A long side wall for a sealed box that protects lasers and cameras on a field machine.

From the middle of the wall's lower edge:

- Floor and both end walls are one folded piece, 1,300 mm long and 514 mm high, with an outside fold radius of 4 mm at its lower corners; this wall closes its open side and is welded on
- At the top, each end wall has an edge turned in by 24 mm
- A screwed lid presses a foam gasket onto the top rim; its five nuts sit in 9.1 mm holes, 290 mm apart and centred, 14 mm in from the outer face, with heads 12 mm across
- Light, tight against dust and rain
- 120 a year

The lid needs a flat rim to seal on and the wall needs a stiff upper edge, so I turn the top inward by 24 mm. One fold gives both. The flange has room for the nuts' 12 mm heads at 14 mm from the face and carries the gasket round them.

Sheet of 5052-H32, 2 mm thick, is light, folds without cracking at this radius and welds well. No other bend is needed, and no die.

The wall measures 1,300 × 514 mm over its fold. Its lower corners are rounded by 4 mm to follow the floor's folds, so the weld runs along an even edge. The flange stops 24.3 mm short of each end, where the end walls' own turned edges begin; between the flanges that leaves only a weld gap.

Beside the flange, the wall's last 24 mm at each end rise to 514 mm, with the top corner rounded by 4 mm like the end wall's fold. A wall that ended at 510 mm there, where the flange's fold begins, would not be tight: the end walls' turned edges, of the same 2 mm sheet, have their undersides at 512 mm. That would leave a slot 2 mm high and about 22 mm long at each end, below the gasket, which lets in dust and water. A 0.3 mm slit down to 510 mm parts each raised end from the flange's fold. The weld closes slit and corner, and is ground flush for the gasket.

Welding pulls thin sheet about. The five nut holes are therefore drilled in the finished box, through a jig with the lid's pattern. Powder coat comes last.

The model, in CadQuery:

```python
"""Housing side. Own origin under the middle of its outer face; the flange points to -y."""

import cadquery as cq

MODULE_L = 1300
MODULE_W = 460
MODULE_H = 520
SKIN = 2
FLANGE = 24
LID_GAP = 4
WALL_H = MODULE_H - SKIN - LID_GAP
LID_EDGE, LID_PITCH = 14, 290
RIVET_HOLE = 9.1
LID_SIDE_SCREWS = [(k * LID_PITCH - MODULE_L / 2, s * (MODULE_W / 2 - LID_EDGE)) for k in range(-2, 3) for s in (-1, 1)]

bend = 2 * SKIN
end = MODULE_L / 2 - FLANGE  # from here the wall rises to meet the end wall's turned edge; a 0.3 slit parts it from the flange's fold

wall = (
    cq.Workplane("XZ")
    .center(0, WALL_H / 2)
    .rect(MODULE_L, WALL_H)
    .extrude(SKIN)
    .edges("|Y")
    .fillet(bend)
)
notch = cq.Workplane("XZ").center(0, WALL_H).rect(2 * end, 2 * bend).extrude(SKIN)

flange = (
    cq.Workplane("YZ")
    .moveTo(0, WALL_H - 2 * bend)
    .lineTo(0, WALL_H - bend)
    .tangentArcPoint((-bend, WALL_H), relative=False)
    .lineTo(-FLANGE, WALL_H)
    .lineTo(-FLANGE, WALL_H - SKIN)
    .lineTo(-bend, WALL_H - SKIN)
    .tangentArcPoint((-SKIN, WALL_H - bend), relative=False)
    .lineTo(-SKIN, WALL_H - 2 * bend)
    .close()
    .extrude(end - 0.3, both=True)
)

rivet_holes = (
    cq.Workplane("XY", origin=(0, 0, WALL_H))
    .pushPoints([(x + MODULE_L / 2, y - MODULE_W / 2) for x, y in LID_SIDE_SCREWS if y > 0])
    .circle(RIVET_HOLE / 2)
    .extrude(-SKIN)
)

result = wall.cut(notch).union(flange).cut(rivet_holes)
```
